In a robot's hollow joint, this tube turns with the output. It leads the wires back through the fast motor shaft and carries the output's code ring.

Distances run rearward from the floor of the output flange's bore, where the tube's front end stands.
- The flange holds the tube over the first 13.3 mm and is bored to suit it. Its floor has a Ø22 hole.
- The motor shaft, bore Ø30, surrounds the tube from 14 to 153 mm and turns at up to 2000 rpm.
- A ball bearing 25 x 32 x 4 steadies the tube at 155 to 159 mm. It needs 1 mm free ahead of it.
- The code ring, bore Ø25, sits at 159.5 to 165.2 mm.
- The tube ends level with a circuit board's top at 172.1 mm, inside a Ø28 hole.
- At each end the wires pass through a push-in bush made for a Ø22 hole. They twist by a turn each way.
- The tube carries no joint torque. 4,000 a year.

The tube only has to stay straight and turn a code ring, so drawn 6061 tube is enough. It is faced to 172.1 mm, and only its rear end is turned.

An outside of Ø26 leaves 2 mm of air all round inside the motor shaft. With a 2 mm wall the bore is Ø22, which takes the bushes and matches the hole in the flange's floor.

The rear 18.1 mm are turned to Ø24.97. Bearing and code ring slide on there with room for a film of retaining compound, and need no press force on a slender tube. A short cone leads down to this seat and ends 1 mm ahead of the bearing, so the bearing never stands against it. The wall under the seat is still about 1.5 mm. Both ends are chamfered by 0.3 mm outside and inside, for assembly.

The part in build123d (millimetres):

```python
"""Large cable tube. Its front end, from which the brief measures, lies at z = -19; +z runs rearward."""

import math
from dataclasses import dataclass
from build123d import *

BOND = 0.03
SUNK_HEAD = 2.24
SEAM_GAP = 1
BAND_LIP = 0.8
SEAM_LAND = 0.8
BOARD = 1.6
POST_HEIGHT = 5
READER_TRACK = 7.8
POLE = 1.5
READER_GAP = 1.5
RING_TOP = POST_HEIGHT - READER_GAP
RING_HUB = 6
RING_SEAT = 3.5
STEADY_FLOAT = 0.5
BRAKE_PLATE = 1.5
DISC_FLOAT = 1


@dataclass(frozen=True)
class TiePost:
    """It stands on two legs beside a joint's axis, where the bus wires are tied to it"""
    name: str
    r: float  # from the axis to its screws
    m: float
    tie: float  # height of the tie
    lift: float = 4  # room under its legs, for a board's parts


@dataclass(frozen=True)
class Kit:
    """Shaft, bearings, encoders and board of a drive"""
    name: str
    tube: tuple  # cable tube: outside diameter, wall
    shaft_bore: float
    bearing: tuple  # number, bore, outside, width
    seal: tuple  # bore, outside, width
    tail: tuple  # of the shaft, under the brake: diameter, width across its two flats
    steady: tuple  # the cable tube's rear bearing: number, bore, outside, width
    pole_pairs: int  # on each code ring
    grip: float  # of wave generator and rotor on their ground seats, on the radius
    bushes: tuple  # hole, bore and length: at the cable tube's ends, and for the motor leads
    m: float
    board: tuple  # radius, standoff circle radius, standoff height
    sockets: tuple  # the two bus sockets stand at x, -y and x, +y
    motor_socket: float
    tie: float  # how high over the board the bus wires are tied
    pegs: tuple = ()  # holes for the motor socket's pegs
    bosses: tuple = ()  # of the heat bridge, which carry the board in place of two standoffs

    track = property(lambda k: k.pole_pairs * POLE / math.pi)
    reader = property(lambda k: k.track - READER_TRACK)
    post = property(lambda k: TiePost(k.name + " tie post", k.board[1], k.m, k.tie))


ARM_KIT = Kit("Arm", (26, 2), 30, (6808, 40, 52, 7), (50, 62, 5), (35, 33), (6705, 25, 32, 4), 64, 0.03, ((22, 18, 8), (10, 8, 6)), 3, (54, 49.5, 35), (5, 27), 44.3, 22,
              pegs=((42, -10.85), (42, 10.85)), bosses=((31, -22), (31, 22)))


@dataclass(frozen=True)
class Size:
    """One of the three joint sizes. Along a drive, z = 0 is the housing's mouth and +z points into the housing."""
    name: str
    kit: Kit
    r: float  # outside of the housing
    rim: float  # the gear's bright flange between housing and band
    band: tuple  # width, thickness
    wall: float
    ledge: float  # under the cap's edge
    hook: float  # neck of the cap's hooks
    seat: float  # radius of all spigots
    m: float
    count: int
    lengths: tuple  # gear rim, output flange, carrier and seam screws; drive pins
    output_count: int
    carrier_count: int
    circles: tuple  # radii for output flange, carrier and housing screws
    pitch_r: float  # strain wave teeth
    race: tuple  # crossed rollers: radius, z, diameter, count
    stack: tuple  # lengths of outer ring, flexspline flange, seal plate, carrier flange
    cam: float  # width of the wave generator
    web: float  # of the output flange
    motor: tuple  # stator outside, stator bore, stack length, end turns
    carrier_r: float
    brake: tuple  # radius, length, screw circle radius, screw length

    collar = property(lambda s: s.band[0] - BAND_LIP)
    neck = property(lambda s: s.r - s.band[1])
    z_out = property(lambda s: -s.rim - SEAM_GAP)
    z_front = property(lambda s: s.z_out + 1)
    z_cam = property(lambda s: s.z_front + s.kit.bearing[3] + 1.5)
    z_plate = property(lambda s: s.stack[0] + s.stack[1])
    z_carrier = property(lambda s: s.z_plate + s.stack[2])
    z_stator = property(lambda s: s.z_carrier + 2 + s.motor[3])
    z_leads = property(lambda s: s.z_stator + s.motor[2] + s.motor[3] / 2)
    z_wall = property(lambda s: s.z_stator + s.motor[2] + s.motor[3] + 1.5)
    z_brake = property(lambda s: s.z_wall + s.kit.bearing[3] + 3)
    z_flats = property(lambda s: s.z_brake + BRAKE_PLATE - DISC_FLOAT)
    z_rings = property(lambda s: s.z_brake + s.brake[1])
    z_tail = property(lambda s: s.z_rings - RING_HUB + RING_SEAT)
    z_steady = property(lambda s: s.z_rings + RING_TOP - s.kit.steady[3])
    z_board = property(lambda s: s.z_brake + s.kit.board[2])
    coil_r = property(lambda s: s.motor[0] / 2 - 3)
    head_r = property(lambda s: s.seat + SEAM_LAND + (SUNK_HEAD - 1) * s.m / 2)  # top of the seam screws
    spigot_bore = property(lambda s: s.seat - 2 * s.m - 3)


LARGE = Size("Large", ARM_KIT, r=88, rim=5, band=(15, 2), wall=10, ledge=7, hook=1.8, seat=75, m=5, count=16, lengths=(20, 16, 25, 12, 16), output_count=16, carrier_count=12,
             circles=(56.5, 69.5, 81.3), pitch_r=50.8, race=(63, 16, 11, 32), stack=(42, 4, 5, 7), cam=16, web=8, motor=(115, 74, 36, 8), carrier_r=64,
             brake=(44, 20, 40, 25))


def half_section(*rows):
    """A sketch to revolve about Z. Rows are (r, z) or (r, z, chamfer); a lone number is the radius of an arc to the next row."""
    spots, arcs = [], {}
    plain = [row for row in rows if isinstance(row, tuple)]
    for row in rows:
        if not isinstance(row, tuple):
            arcs[len(spots) - 1] = row
            continue
        here, k = Vector(row[:2]), plain.index(row)
        beside = (plain[k - 1], plain[(k + 1) % len(plain)])
        spots += [here + (Vector(other[:2]) - here).normalized() * row[2] for other in beside] if len(row) > 2 else [here]
    with BuildSketch(Plane.XZ) as sketch:
        with BuildLine():
            for k, (a, b) in enumerate(zip(spots, spots[1:] + spots[:1])):
                RadiusArc(a, b, arcs[k]) if k in arcs else Line(a, b)
        make_face()
    return sketch.sketch


def cable_tube_section(s):
    r, wall, journal = s.kit.tube[0] / 2, s.kit.tube[1], (s.kit.steady[1] - BOND) / 2
    z0, step, z1 = s.z_out - s.collar + 1.2, s.z_steady - 2 * STEADY_FLOAT, s.z_board + BOARD
    return half_section((r - wall, z0, 0.3), (r, z0, 0.3), (r, step - 2), (journal, step), (journal, z1, 0.3), (r - wall, z1, 0.3))


s = LARGE

with BuildPart() as tube:
    revolve(cable_tube_section(s), Axis.Z)

result = tube.part
```
